- A folding door's free end hangs on this pin and turns on it as the door folds.
- Datum: the top face of a steel bracket that travels with the door; heights are upward from it.
- Bracket: 4 mm thick, round pad of 20 mm, with a 6.6 mm hole for a screw from below.
- Door: a PTFE-lined bush, bore 10 mm, from 26 to 38 mm up. Its 18 mm flange faces down at 26 mm and must be carried there.
- The door's rim above the bush ends at 41 mm. The fixed hood starts at 46 mm. Its screw heads hang down to 42.7 mm; the travelling pin passes them with its axis 8 mm beside theirs.
- Load: half the 21 kg leaf, about 105 N down; allow 300 N sideways when the door hits its end pads.
- Dusty; no greasing.
- 50 a year.

The pin carries weight and guides at the same time, so it has a shoulder. The lower 26 mm is 17 mm across, and its top takes the bush's flange. Above it a 9.92 mm shank fills the bush with 0.08 mm of play and ends at 42 mm, past the door's rim, 4 mm below the hood and 0.7 mm below its screw heads. A longer shank could strike these.

The sideways blow acts in the middle of the bush, 6 mm above the shoulder. There 300 N gives 1.8 N·m, or 19 MPa in the shank. At the bracket it is nearly 10 N·m, and the 17 mm foot spreads this so that an M6 screw holds it with about 1.2 kN. The thread is 12 mm deep.

303 stainless turns cleanly and needs no coating, which would change the running fit or wear off in the bush. The pin is turned, tapped and parted from bar, then held by its thick end to turn the shank. A 1 mm chamfer leads it into the bush.

CAD program (OpenSCAD, mm):

```openscad
// Upper pivot pin. The door leaf's free end rests on its shoulder, so that the bracket carries half of that leaf.
//
// Drawn upside down: the foot, which stands on the bracket, is z = 0, and the shank points to -z.

$fn = 96;
eps = 0.5;

THIN = 2;
THICK = 4;
DOOR_Z1 = 2070;
TRACK_ZS = [912, 2044];
BRACKET_H = 19;
PIN_D = 10;
BOSS_H = 12;
BUSH_FLANGE = [18, 1];
PIN_COLLAR = 17;

// From the tapped end, which is screwed to its bracket.
module pivot_pin_profile(length, collar) {
    r = (PIN_D - 0.08) / 2;
    wide = PIN_COLLAR / 2;
    polygon([
        [0, 0], [wide - 0.3, 0], [wide, -0.3],
        [wide, -collar], [r, -collar],
        [r, 1 - length], [r - 1, -length], [0, -length]
    ]);
}

module pivot_pin(length, collar) {
    difference() {
        rotate_extrude() pivot_pin_profile(length, collar);
        translate([0, 0, -12]) cylinder(d = 6, h = 12 + eps);
    }
}

UPPER_PIN_Z = TRACK_ZS[1] - BRACKET_H + THICK;
UPPER_PIN = [DOOR_Z1 + 1 - UPPER_PIN_Z, DOOR_Z1 - THIN - BOSS_H - BUSH_FLANGE[1] - UPPER_PIN_Z];

pivot_pin(UPPER_PIN[0], UPPER_PIN[1]);
```
